- Datum: output axis x=y=0; z from the servo's base; x toward the motor.
- Job: closes a micro servo's gear room, holds two shaft ends and fixes the servo to its panel. The gears should be visible.
- Panel: front face z 17.0; M2 screws at x −8.65 and 19.15. Stay within 36×13.5 mm and below z 29.
- Case below: 22.9×12.2 mm, x −6.2 to 16.7, top z 17.0. Locating holes 1.4 mm at (15.1, 4.5) and (−4.6, −4.5). Clamping screws, 1.2 mm, reach z 21.3 at (15.1, −4.5) and (−4.6, 4.5).
- Output: 4.95 mm journal above z 25.4, 59 N sideways, 83 rpm; gears 9.5 mm, z 22.9–25.4, and 9.54 mm, z 19.4–20.4.
- Gear pin: 1 mm, x 5.75, ends z 27.5, 42 N sideways. Its gears: 9.25 mm up to z 22.5, 3 mm up to z 25.5; 0.2 mm end play.
- Motor pinion: 2.6 mm, x 11.25, up to z 19.6.
- Indoors, greased; 200,000 yearly.

The output bearing and the pin's seat set a gear centre, so one moulding forms both, in transparent ABS. The outside follows the gears: a low housing, a 12 mm turret over the output gear and a lobe over the pin. Walls start at 1.0 mm and the roofs are 1.1 mm.

The bearing is a 5.0 mm bore, 2.9 mm long, in a boss that hangs from the turret's roof. Its pressure is 59 / (4.95 × 2.7) = 4.4 MPa, so it needs no bush. The pin ends in a blind seat 1.9 mm deep, which also keeps it from working out. At 28 MPa that seat is the most heavily pressed spot and has to be tested.

The tabs are 2.5 mm thick, cored from below by 1.4 mm pockets to leave 1.1 mm, with 2.1 mm holes slotted to the ends. Two corners have 0.95 mm pilot holes in which the screws form their thread. The other two have hexagonal pegs whose corners crush in the round holes and take out the play.

CAD program (CadQuery, mm):

```python
"""Top cover."""

import math
import cadquery as cq

CASE_L, CASE_W, CASE_H = 22.9, 12.2, 28.5
OUTPUT_INSET = 6.2
CASE_X = CASE_L / 2 - OUTPUT_INSET
WALL, CORNER_R, ROOT_R, EDGE_R, LEAD_IN, BREAK = 1.0, 0.3, 0.25, 0.15, 0.2, 0.1
DRAFT, FRONT_DRAFT, BACK_DRAFT = 0.5, 1.0, 2.0
PLAY = 0.2  # end play of the gears
SEAM_Z, DECK_Z, SHOULDER_Z, ROOF_Z = 6.1, 17.0, 23.5, 24.0
THICK_WALL = 1.1  # roofs
STEP_X = 0.7
TURRET_D, LOBE_D = 12.0, 5.4
TAB_SPAN, TAB_T = 32.4, 2.5
TAB_PITCH, TAB_HOLE, TAB_SLOT = 27.8, 2.1, 1.1  # for M2 screws
POCKET_L, POCKET_W, POCKET_H, POCKET_X, POCKET_Y = 3.4, 3.0, 1.4, 13.4, 3.55
SCREW_INSET = 1.6
POST_R = 1.55
SCREW_HOLE = 1.3
PILOT_D = 0.95
PILOT_H = 5.0
PEG_H = 1.6
CRUSH = 0.015
WAIST = (DECK_Z - SEAM_Z) / 2
CORNER_MOUTH = SCREW_HOLE + 2 * WAIST * math.tan(math.radians(DRAFT))
PIN_BOSS_D = 3.2
# a pinion's length counts from the underside of its wheel
FIRST_PINION_L, SECOND_PINION_L, THIRD_PINION_L = 3.0, 3.3, 4.5
OUTPUT_GEAR_L = 2.5
OUTPUT_MODULE, OUTPUT_TEETH, THIRD_PINION_TEETH = 0.25, 37, 9
PIN_X = OUTPUT_MODULE * (OUTPUT_TEETH + THIRD_PINION_TEETH) / 2
PIN_D, PIN_L, PIN_Z = 1.0, 12.0, 15.5  # DIN 6325; pressed into the case below, and shut in by a blind seat in the lobe
FIRST_Z = 18.0
SECOND_Z = 19.4
THIRD_Z = FIRST_Z + FIRST_PINION_L
OUTPUT_Z = SECOND_Z + SECOND_PINION_L + PLAY
BEARING_Z, PIN_SEAT_Z = OUTPUT_Z + OUTPUT_GEAR_L + PLAY, THIRD_Z + THIRD_PINION_L + PLAY
PIN_SEAT_L = PIN_Z + PIN_L + BREAK - PIN_SEAT_Z
JOURNAL_BORE = 5.0
CORNER_X, CORNER_Y = CASE_L / 2 - SCREW_INSET, CASE_W / 2 - SCREW_INSET
SCREWS = [(CASE_X + side * CORNER_X, -side * CORNER_Y) for side in (1, -1)]
PEGS = [(x, -y) for x, y in SCREWS]


def level(z, x=0.0):
    return cq.Workplane("XY", origin=(x, 0, z))


def lean(height, angle):
    return height * math.tan(math.radians(angle))


def rounded_rect(length, width):
    return cq.Sketch().rect(length, width).vertices().fillet(CORNER_R).reset()


def pin_seat(diameter, depth):
    """A blind seat for the gear pin, from its mouth along z."""
    return (
        cq.Workplane("XY")
        .circle(diameter / 2)
        .extrude(depth)
        .union(cq.Workplane(obj=cq.Solid.makeCone(diameter / 2 + LEAD_IN, diameter / 2, LEAD_IN)))
    )


def peg():
    """A hexagonal peg along z. Its corners crush in the round hole, and so centre it without play."""
    return (
        cq.Workplane("XY")
        .polygon(6, CORNER_MOUTH + 2 * CRUSH)
        .extrude(PEG_H, taper=DRAFT)
        .faces(">Z")
        .edges()
        .chamfer(LEAD_IN)
    )


def case_outline(z, front=0.0, back=0.0, sides=0.0):
    """The case in plan, drawn in at its ends and its sides."""
    outline = rounded_rect(CASE_L - front - back, CASE_W - 2 * sides)
    return outline.moved(cq.Location(cq.Vector(CASE_X + (front - back) / 2, 0, z)))


def room_plan(z, front=0.0, back=0.0, sides=0.0):
    """The room in plan, between the walls and the corner posts."""
    post = 2 * (SCREW_INSET + POST_R + sides)
    plan = (
        cq.Sketch()
        .push([((front - back) / 2, 0)])
        .rect(CASE_L - 2 * WALL - front - back, CASE_W - 2 * (WALL + sides))
        .reset()
        .rarray(CASE_L, CASE_W, 2, 2)
        .rect(post, post, mode="s")
        .reset()
        .vertices("not (<X or >X or <Y or >Y)")
        .fillet(POST_R + sides)
        .reset()
        .vertices("<X or >X or <Y or >Y")
        .fillet(CORNER_R)
        .reset()
    )
    return plan.moved(cq.Location(cq.Vector(CASE_X, 0, z)))


def case_room(z_open, z_shut):
    """The drafted room between the walls and four corner posts, from its open side to its floor."""
    drafts = [lean(z_shut - z_open, angle) for angle in (FRONT_DRAFT, BACK_DRAFT, DRAFT)]
    return (
        cq.Workplane("XY")
        .placeSketch(room_plan(z_open), room_plan(z_shut, *drafts))
        .loft(ruled=True)
        .faces(">Z")
        .edges()
        .fillet(ROOT_R)
    )


def keyhole(turret_d, lobe_d, z_open, z_shut):
    """The drafted turret and its lobe over the gear pin, each with a broken rim."""
    turret = (
        level(z_open)
        .circle(turret_d / 2)
        .extrude(z_shut - z_open, taper=DRAFT)
        .faces(">Z")
        .edges()
        .fillet(EDGE_R)
    )
    lobe = (
        level(z_open, PIN_X / 2)
        .slot2D(PIN_X + lobe_d, lobe_d)
        .extrude(z_shut - z_open, taper=DRAFT)
        .faces(">Z")
        .edges()
        .chamfer(BREAK)
    )
    return turret.union(lobe)


def gear_room():
    """The hollow of the top cover; its lobe ends in the gear pin's upper seat."""
    spread = 2 * (lean(SHOULDER_Z - DECK_Z, DRAFT) - WALL)
    shoulder = level(SHOULDER_Z - THICK_WALL, STEP_X + WALL - CASE_L / 2).box(
        CASE_L, CASE_W, WALL, centered=(True, True, False)
    )
    pin_boss = level(PIN_SEAT_Z, PIN_X - PIN_BOSS_D / 2 + LOBE_D / 2).box(
        LOBE_D, CASE_W, CASE_H - PIN_SEAT_Z, centered=(True, True, False)
    )
    return (
        case_room(DECK_Z, ROOF_Z - THICK_WALL)
        .cut(shoulder)
        .union(keyhole(TURRET_D + spread, LOBE_D + spread, DECK_Z, CASE_H - THICK_WALL))
        .cut(pin_boss)
    )


height = ROOF_Z - DECK_Z

# Gear housing, with a lower shoulder at the output end
cover = (
    cq.Workplane("XY")
    .placeSketch(
        case_outline(DECK_Z),
        case_outline(ROOF_Z, *(lean(height, angle) for angle in (FRONT_DRAFT, BACK_DRAFT, DRAFT))),
    )
    .loft(ruled=True)
)
cover = cover.cut(
    level(SHOULDER_Z, STEP_X - CASE_L / 2).box(CASE_L, 2 * CASE_W, height, centered=(True, True, False))
)

# Turret and lobe
cover = cover.union(keyhole(TURRET_D, LOBE_D, SHOULDER_Z, CASE_H))

# Mounting tabs, slotted, and cored from below
deck = level(DECK_Z, CASE_X)
cover = (
    cover.union(deck.placeSketch(rounded_rect(TAB_SPAN, CASE_W)).extrude(TAB_T, taper=DRAFT))
    .cut(
        level(DECK_Z, CASE_X)
        .pushPoints([(-TAB_PITCH / 2, 0), (TAB_PITCH / 2, 0)])
        .circle(TAB_HOLE / 2)
        .extrude(TAB_T)
    )
    .cut(
        level(DECK_Z, CASE_X)
        .pushPoints([(-TAB_SPAN / 2, 0), (TAB_SPAN / 2, 0)])
        .rect(TAB_SPAN - TAB_PITCH, TAB_SLOT)
        .extrude(TAB_T)
    )
    .cut(
        level(DECK_Z, CASE_X)
        .rarray(2 * POCKET_X, 2 * POCKET_Y, 2, 2)
        .placeSketch(rounded_rect(POCKET_L, POCKET_W))
        .extrude(POCKET_H, taper=BACK_DRAFT)
    )
)

# Room for the gears
cover = cover.cut(gear_room())

# The output's plain bearing and the upper seat of the gear pin, moulded to size
bearing_mouth = cq.Solid.makeCone(JOURNAL_BORE / 2 + LEAD_IN, JOURNAL_BORE / 2, LEAD_IN)
cover = (
    cover.union(level(BEARING_Z).circle(JOURNAL_BORE / 2 + WALL).extrude(CASE_H - THICK_WALL - BEARING_Z))
    .cut(level(BEARING_Z).circle(JOURNAL_BORE / 2).extrude(CASE_H - BEARING_Z))
    .cut(cq.Workplane(obj=bearing_mouth).translate((0, 0, BEARING_Z)))
    .cut(pin_seat(PIN_D, PIN_SEAT_L).translate((PIN_X, 0, PIN_SEAT_Z)))
)

# Pilot holes in two corners, locating pegs in the others
pilot = (
    cq.Workplane("XY")
    .circle(PILOT_D / 2)
    .extrude(PILOT_H)
    .union(cq.Workplane(obj=cq.Solid.makeCone(SCREW_HOLE / 2, PILOT_D / 2, LEAD_IN)))
)
for x, y in SCREWS:
    cover = cover.cut(pilot.translate((x, y, DECK_Z)))
hanging_peg = peg().rotate((0, 0, 0), (1, 0, 0), 180)
for x, y in PEGS:
    cover = cover.union(hanging_peg.translate((x, y, DECK_Z)))

result = cover
```
